Each leg of a drone's landing gear stands on a horizontal skid. Two of these pieces close round the joint from opposite sides.

- Skid and leg are both 18 mm tubes, their axes crossing at 90°. The leg's end lies 10 mm from the skid's axis.
- Both tubes have a 3.2 mm cross hole square to the plane of the two axes: the skid's at the crossing, the leg's 30 mm up.
- A foam sleeve on the skid begins 15 mm to one side of the crossing.
- A hard landing pushes 290 N along the leg.
- It touches wet ground, grit and grass, and takes knocks.
- Legs are replaced at the fire station with hand tools.
- 1,200 pieces a year.

If the joint is split in the plane of the two axes, both pieces can be the same. One mould then makes all 1,200, and each half draws straight out of it. Glass-filled nylon takes knocks and doesn't corrode in wet grass.

The wall round both tubes is about 3 mm. The piece runs 28 mm along the skid, which stays clear of the foam, and 42 mm up the leg, which gives it 32 mm of hold. Its edges stop 0.3 mm short of the split plane, so two M3 bolts can squeeze the tubes.

The bolts use the holes already in skid and leg. Round seats stand at least 0.5 mm proud to give heads and nuts a flat. If the leg's bolt took the whole 290 N, it would press on the two seats with 290 / (2 x 3.5 x 3) = 14 MPa. The end faces have 1.5° of draft.

CAD program (build123d, mm):

```python
"""Tee half."""

from collections import namedtuple
from build123d import *

SPLIT = 0.3  # each half of a clamp stops this short of the tube's centre
LEG_D = 18
TEE_D, TEE_L, TEE_H, TEE_BOLT_Z = 24, 28, 42, 30
PITCH = {2.5: 0.45, 3: 0.5, 4: 0.7, 5: 0.8}
BASE = (Align.CENTER, Align.CENTER, Align.MIN)
Bore = namedtuple("Bore", "at along d depth kind blind sink", defaults=("drill", False, 0))


def drill(holes):
    """Cuts the holes into the part being built. A blind thread's core hole goes three pitches deeper."""
    for hole in holes:
        with Locations(Plane(hole.at, z_dir=hole.along)):
            Cylinder(hole.d / 2, hole.depth, align=BASE, mode=Mode.SUBTRACT)
            if hole.kind == "tap" and hole.blind:
                Cylinder((hole.d - PITCH[hole.d]) / 2, hole.depth + 3 * PITCH[hole.d], align=BASE, mode=Mode.SUBTRACT)
            if hole.sink:
                Cone(hole.sink / 2, hole.d / 2, (hole.sink - hole.d) / 2, align=BASE, mode=Mode.SUBTRACT)


def tee_tubes(diameter, extra):
    """The tee's two arms: along y round the skid, along z round the leg."""
    with BuildPart() as arms:
        Cylinder(diameter / 2, TEE_L + 2 * extra, rotation=(90, 0, 0))
        with Locations((0, 0, 0 if extra else 1)):
            Cylinder(diameter / 2 - (0 if extra else 0.2), TEE_H + extra, align=BASE)
        if not extra:
            fillet(arms.edges().filter_by(GeomType.BSPLINE), 1.5)
    return arms.part


with BuildPart() as tee:
    with BuildSketch(Plane.YZ.offset(SPLIT)):
        with Locations((0, -TEE_D)):
            Rectangle(TEE_L - 0.01, TEE_D + TEE_H, align=(Align.CENTER, Align.MIN))
    extrude(amount=TEE_D, taper=1.5)
    add(tee_tubes(TEE_D, 0), mode=Mode.INTERSECT)
    with BuildSketch(Plane.YZ.offset(LEG_D / 2)):  # seats for the bolts
        with Locations((0, 0), (0, TEE_BOLT_Z)):
            Circle(4.2)
    extrude(amount=(TEE_D - LEG_D) / 2 + 0.5, taper=3)
    add(tee_tubes(LEG_D, 2), mode=Mode.SUBTRACT)
    drill([Bore((TEE_D, 0, z), (-1, 0, 0), 3.4, TEE_D) for z in (0, TEE_BOLT_Z)])

result = tee.part
```
